A 270 g robot hand stands on this plate, which joins its wrist to a bracket on the arm. Datum: the wrist's axis, y to the palm side.
- Wrist: 54 mm across, on top, held by M3 screws at radius 23, at 45, 135 and 270°.
- A centring ring, 62 mm across, is cemented round it.
- Bracket: an angle 76 mm long underneath, its outer face at y 42, with M4 screws at (±30, 31).
- Five 3 mm air tubes pass at y 14.5, x -10 to 10, 5 mm apart.
- Two ribbon plugs, 16.75 mm wide, come down at (±9.2, -11) and must pass with their ribbons.
- With the hand level, it carries a bending moment of 0.7 N m.
- Five a year, with no tooling.

Everything here is a flat outline with holes, so I cut it by laser from 6 mm acrylic, the screw and tube holes in the same pass, which needs no jig. A milled flange would do no more.

The disc is 69 mm across, which leaves a 3.5 mm step round the ring. A tab 76 mm wide runs out to y 42 over the bracket. The ribbons and their plugs get one large opening, 46 mm across, cut off straight at y 9 so that 3.8 mm stays before the tube holes. A lobe 10 mm across reaches in to hold the back screw. The opening's corners are rounded at 3 mm, since acrylic cracks from sharp ones.

The opening leaves two rims of 11.5 mm. If they carried the whole moment, they would see 6 × 700 / (23 × 6²) = 5 MPa, which is low for acrylic. The tubes have 0.4 mm of play, so the plate slides up over them.

The part in CadQuery (millimetres):

```python
"""Wrist plate."""

import math
import cadquery as cq

PLATE_D, PLATE_T = 69, 6
OPENING_D, OPENING_Y, OPENING_CORNER_R = 46, 9, 3  # for the ribbons and their plugs
TUBE_HOLE_D, TUBE_HOLE_PITCH, TUBE_HOLE_Y = 3.4, 5, 14.5
TAB_W, TAB_Y0, TAB_Y1, TAB_CORNER_R = 76, 22, 42, 2
BRACKET_SCREW_X, BRACKET_SCREW_Y = 30, 31
WRIST_SCREW_R, WRIST_SCREW_ANGLES = 23, (45, 135, 270)
LOBE_D = 10  # of the plate, under the back boss
M3, M4 = 3, 4
CLEARANCE = {M3: 3.4, M4: 4.5}

DIGITS = ["thumb", "index", "middle", "ring", "little"]


def polar(radius, angle, centre=(0, 0)):
    return (centre[0] + radius * math.cos(math.radians(angle)), centre[1] + radius * math.sin(math.radians(angle)))


WRIST_SCREWS = [polar(WRIST_SCREW_R, a) for a in WRIST_SCREW_ANGLES]
BRACKET_SCREWS = [(-BRACKET_SCREW_X, BRACKET_SCREW_Y), (BRACKET_SCREW_X, BRACKET_SCREW_Y)]
TUBE_HOLE = {d: ((k - 2) * TUBE_HOLE_PITCH, TUBE_HOLE_Y) for k, d in enumerate(DIGITS)}


def make_opening():
    above = cq.Workplane("XY").center(0, OPENING_Y + OPENING_D / 2).rect(OPENING_D, OPENING_D).extrude(PLATE_T)
    lobes = cq.Workplane("XY").pushPoints(WRIST_SCREWS).circle(LOBE_D / 2).extrude(PLATE_T)
    return (
        cq.Workplane("XY")
        .circle(OPENING_D / 2)
        .extrude(PLATE_T)
        .cut(above)
        .cut(lobes)
        .edges("|Z")
        .filter(lambda edge: abs(edge.Center().y) > 1)
        .fillet(OPENING_CORNER_R)
    )


def make_wrist_plate():
    tab = cq.Workplane("XY").center(0, (TAB_Y0 + TAB_Y1) / 2).rect(TAB_W, TAB_Y1 - TAB_Y0).extrude(PLATE_T)
    return (
        cq.Workplane("XY")
        .circle(PLATE_D / 2)
        .extrude(PLATE_T)
        .union(tab)
        .edges("|Z")
        .filter(lambda edge: edge.Center().y > TAB_Y0 - 1)
        .fillet(TAB_CORNER_R)
        .cut(make_opening())
        .faces(">Z")
        .workplane(origin=(0, 0, PLATE_T))
        .pushPoints(WRIST_SCREWS)
        .hole(CLEARANCE[M3])
        .pushPoints(BRACKET_SCREWS)
        .hole(CLEARANCE[M4])
        .pushPoints(list(TUBE_HOLE.values()))
        .hole(TUBE_HOLE_D)
    )


result = make_wrist_plate()
```
